In a camera head's tilt drive, a bronze worm wheel slips at 18 N m to protect its teeth. A disc spring, 63 mm across, presses towards one face of the wheel with 3 kN; the wheel's other face rubs on a hub's flange. Design the part between spring and wheel. It must turn with the hub, so that a slipping wheel never drags the spring and its nut round, and it must slide along the hub. The hub there is 36 mm across with two flats 32 mm apart, which end 2.5 mm beyond the wheel's face. Half of the slip torque, 9 N m, passes through this part. The housing's bore is 67 mm, and everything runs in grease. The worm reaches into that bore: it is 19.9 mm across its thread, and its axis passes 40 mm from the hub's, level with the middle of the 12 mm wide wheel. One per robot, 50 a year.

The spring touches only near its rim, so a disc has to spread the 3 kN over the wheel's face. I make it 63 mm across, like the spring, which leaves 2 mm to the housing. The worm is nearer: the disc's edge passes 8.5 mm beside and 6 mm along from its axis, which is 10.4 mm away, and so clears the thread by 0.45 mm, or 0.3 mm with the hole's play taken up. The disc mustn't grow.

Its thickness is 3 mm. The hub's flats end 2.5 mm from the wheel, so the disc always stands 0.5 mm proud and the spring can't come to rest on the hub.

The hole copies the hub's section with 0.15 mm of play on each side, enough to slide. The two flats carry 9 N m with a lever of about 5.5 mm, or 820 N each. On roughly 19 mm² of contact that is 43 MPa, easy for S235.

Laser-cutting gives disc and keyed hole in one pass from flat sheet, with no broaching. Blackening and the grease keep off rust.

The part in FreeCAD (millimetres):

```python
"""Clutch plate. Keyed on the hub's flats, so that a slipping wheel doesn't turn spring and nut."""

import math

import FreeCAD as App
import Part
from FreeCAD import Vector

TRAY = 3
CLUTCH_D = 63
CLUTCH_SEAT = 36
CLUTCH_FLATS = 32

plate = Part.makeCylinder(CLUTCH_D / 2, TRAY)

r = CLUTCH_SEAT / 2 + 0.15
y = (CLUTCH_FLATS + 0.3) / 2
x = math.sqrt(r**2 - y**2)
seat = Part.Wire([
    Part.Arc(Vector(x, -y, 0), Vector(r, 0, 0), Vector(x, y, 0)).toShape(),
    Part.LineSegment(Vector(x, y, 0), Vector(-x, y, 0)).toShape(),
    Part.Arc(Vector(-x, y, 0), Vector(-r, 0, 0), Vector(-x, -y, 0)).toShape(),
    Part.LineSegment(Vector(-x, -y, 0), Vector(x, -y, 0)).toShape(),
])

result = plate.cut(Part.Face(seat).extrude(Vector(0, 0, TRAY)))
Part.show(result)
```
